Four pipes a year carry hydrazine at up to 22 bar from a satellite's tanks to its valve manifold. Take the manifold's axis, at floor level, as datum. The manifold's stub ends 62 mm out and 40 mm up, pointing outward. The tank's port points down on the same radial line, 679 mm out, and ends 74.5 mm above the floor. A clip holds the pipe 520 mm out, 80 mm to the left as seen from the manifold, and 40 mm up. Both stubs are titanium, 6.35 mm across with a bore of about 5 mm, and are joined by an orbital welding head. The pipe is kept warm while the aluminium floor may cool by 65 K.

Pressure is no problem: 2.2 × 2.5/0.7 gives 8 MPa in the wall. The floor is. Between manifold and port it shrinks by 617 × 23e-6 × 65 = 0.9 mm. A straight, warm pipe would have to take that as compression, about 160 MPa, and would bow.

So the pipe steps aside. It runs out to 240 mm, crosses 80 mm to the clip's line, runs on to 679 mm, crosses back and turns up 34.5 mm into the port. Each stretch between two fixed points now has a crosswise leg that can bend.

Titanium grade 2 welds to the stubs, and 6.35 by 0.7 mm matches them. All bends have a 20 mm radius, so one bending die makes the pipe. The rise keeps about 14 mm straight below the port for the weld. The ends are faced to length against the fitted tank.

The part in build123d (millimetres):

```python
"""Tank pipe. The origin is on the manifold's axis, 40 mm above the floor; X points out toward the tank's port, and Z up.
PIPE_X and TANK_DECK_X are heights on the satellite's own scale, on which the floor is at 960."""

from math import hypot
from build123d import *

WALL = 6
TANK_R = 263
TANK_T = 2.5
TANK_RING_T = 6
TANK_WASHER = (18, 6)
TANK_PORT = (10, 20)
TANK_OFFSET = 480
TANK_DECK_X = 1305
PIPE_D, PIPE_WALL, PIPE_BEND, PIPE_X, MANIFOLD_R = 6.35, 0.7, 20, 1000, 62  # 1/4 inch fuel pipe
PIPE_STEP, PIPE_STEPS_R = 80, (240, 600, 930)  # a side step between each two fixed points gives way when the cold floor shrinks under the heated pipe
TANK_X = TANK_DECK_X + WALL + TANK_WASHER[1] + TANK_RING_T / 2
TANK_REACH = hypot(TANK_OFFSET, TANK_OFFSET)
PORT_REACH = TANK_R + TANK_T + TANK_PORT[1]


def stepped(*stations, side=1):
    """Corners of a pipe that leaves a manifold along X, and at each station in turn steps aside along Y, or back."""
    return [Vector(MANIFOLD_R, 0, 0), *(Vector(r, (k + corner) % 2 * side * PIPE_STEP, 0) for k, r in enumerate(stations) for corner in (0, 1))]


def tank_pipe_line():
    return [*stepped(PIPE_STEPS_R[0], TANK_REACH), Vector(TANK_REACH, 0, TANK_X - PORT_REACH - PIPE_X)]


def bent_tube(points, d, wall, radius):
    with BuildLine() as path:
        FilletPolyline(*points, radius=radius)
    with BuildSketch(Plane(points[0], z_dir=Vector(points[1]) - Vector(points[0]))) as section:
        Circle(d / 2)
        Circle(d / 2 - wall, mode=Mode.SUBTRACT)
    sweep(section.sketch, path.wire())


line = tank_pipe_line()

with BuildPart() as part:
    bent_tube(line, PIPE_D, PIPE_WALL, PIPE_BEND)

result = part.part
```
